- A service prop under a vehicle's lifting deck is swung up from outside through 90 degrees. This is the handle on its shaft.
- Shaft: 20 mm steel, turned by hand and joined to the lever for good.
- The lever works in a sunk tray, parallel to its floor. The shaft stands 40 mm from two adjoining tray walls and 140 mm from the other two.
- The prop must lock both up and down. The tray floor has a hole for each position, 100 mm from the shaft.
- A bought index plunger does the locking: M16 × 1.5 body, 26 mm long below its head, 8 mm pin. It also serves as the grip.
- The tray floor lies 26.5 mm below the plunger's seat.
- Worst load: 300 N by hand at the plunger, in any direction.
- One per vehicle, 30 a year; bare hands, dry hall.

Thickness comes from the plunger. In 9.53 mm plate its M16 × 1.5 thread gets six turns, and the body still ends 0.5 mm short of the tray floor, so the lever swings freely while the pin drops into its hole.

The same plate is strong enough. A 300 N push on the grip across the flat gives 30 N·m on 605 mm³, or 50 MPa.

I cut it by laser from S235 as a plain slot shape, 40 mm wide with round ends, 100 mm between centres. It keeps 20 mm from the tray walls at both ends of its swing, and has no corners to catch a hand. The 20.2 mm hole slips over the shaft and is welded to it, so there is no key or screw to work loose. Zinc plating after welding covers both together and stands up to handling better than paint.

The part in build123d (millimetres):

```python
"""Prop lever. Its plunger locks into the floor of its tray with the prop down, and with the prop up."""

from build123d import *

T10 = 9.53
PROP_SHAFT_D = 20
PROP_LEVER = 100
PROP_LEVER_W = 40
PLUNGER_D = 16


def holes(points, d):
    with Locations(*points):
        Circle(d / 2, mode=Mode.SUBTRACT)


with BuildPart() as lever:
    with BuildSketch():
        with Locations((-PROP_LEVER / 2, 0)):
            SlotCenterToCenter(PROP_LEVER, PROP_LEVER_W)
        holes([(0, 0)], PROP_SHAFT_D + 0.2)
        holes([(-PROP_LEVER, 0)], PLUNGER_D)
    extrude(amount=T10)

result = lever.part
```
